An operator guides a handling arm by a bar in front of an upright aluminium column. Leads are drawn through two hand holes in the column's front, which this part closes. Heights are from the column's foot, x from its middle.

- Column front: 154 wide flat. The base ends at 0, a hood begins at 636.
- Hand holes: 70 × 80, centred at 99 and 546.
- Button panel, mounted on this part: its window in the column spans x −49 to −11, heights 231 to 399, corners 8. Its M4 screws are at x −56 and −4, heights 222 and 408.
- More M4 threads in the column at x ±55, heights 23, 175, 470 and 622.
- The bar is 38 mm in front of the column; fingers need that room.
- Splashes and dust must stay out.
- 20 a year.

Fingers close round the bar just in front, so whatever covers the holes has to be thin and smooth. I use one flat sheet of 5052 aluminium, 2 mm thick, cut by laser, its edges broken and then anodised. That leaves 36 mm behind the bar.

One sheet for both holes is simpler to seal than two lids. It is 150 wide, so it lies within the column's flat front, and runs from 1 to 635, a millimetre clear of base and hood. It lies in a bed of sealant.

Eight 4.5 mm holes take its own screws. Two pairs stand above and below each hand hole, so the sheet is pressed down where it has no support. The button window is cut to the column's own outline, and four more holes let the panel's screws through to the column, which clamps the sheet there too.

The part in CadQuery (millimetres):

```python
"""Column cover. Shuts the hand holes through which the leads are drawn. Cover and button panel are bedded in sealant."""

import cadquery as cq

CLEAR = {3: 3.4, 4: 4.5, 5: 5.5, 6: 6.6, 8: 9, 10: 11, 12: 13.5, 16: 17.5}
COLUMN_BOTTOM = -2990
HOOD_BOTTOM = -2350
HOOD_FLOOR_T = 4
COVER_W, COVER_T, COVER_SCREWS = 150, 2, [(x, z) for x in (-55, 55) for z in (-2368, -2520, -2815, -2967)]
BUTTON_X = -30
BUTTON_Z = -2675
BUTTON_PANEL_SCREWS = [(x, z) for x in (-26, 26) for z in (-93, 93)]

BUTTON_WINDOW = (
    cq.Workplane("XY", origin=(BUTTON_X, BUTTON_Z - COLUMN_BOTTOM, 0))
    .rect(2 * 19, 2 * 84)
    .extrude(COVER_T)
    .edges("|Z")
    .fillet(8)
)
FRONT_SCREWS = COVER_SCREWS + [(BUTTON_X + x, BUTTON_Z + z) for x, z in BUTTON_PANEL_SCREWS]

screw_holes = (
    cq.Workplane("XY")
    .pushPoints([(x, z - COLUMN_BOTTOM) for x, z in FRONT_SCREWS])
    .circle(CLEAR[4] / 2)
    .extrude(COVER_T)
)

result = (
    cq.Workplane("XY", origin=(0, 1, 0))
    .box(COVER_W, HOOD_BOTTOM - HOOD_FLOOR_T - 2 - COLUMN_BOTTOM, COVER_T, centered=(True, False, False))
    .edges("|Z")
    .fillet(3)
    .cut(BUTTON_WINDOW)
    .cut(screw_holes)
)
```
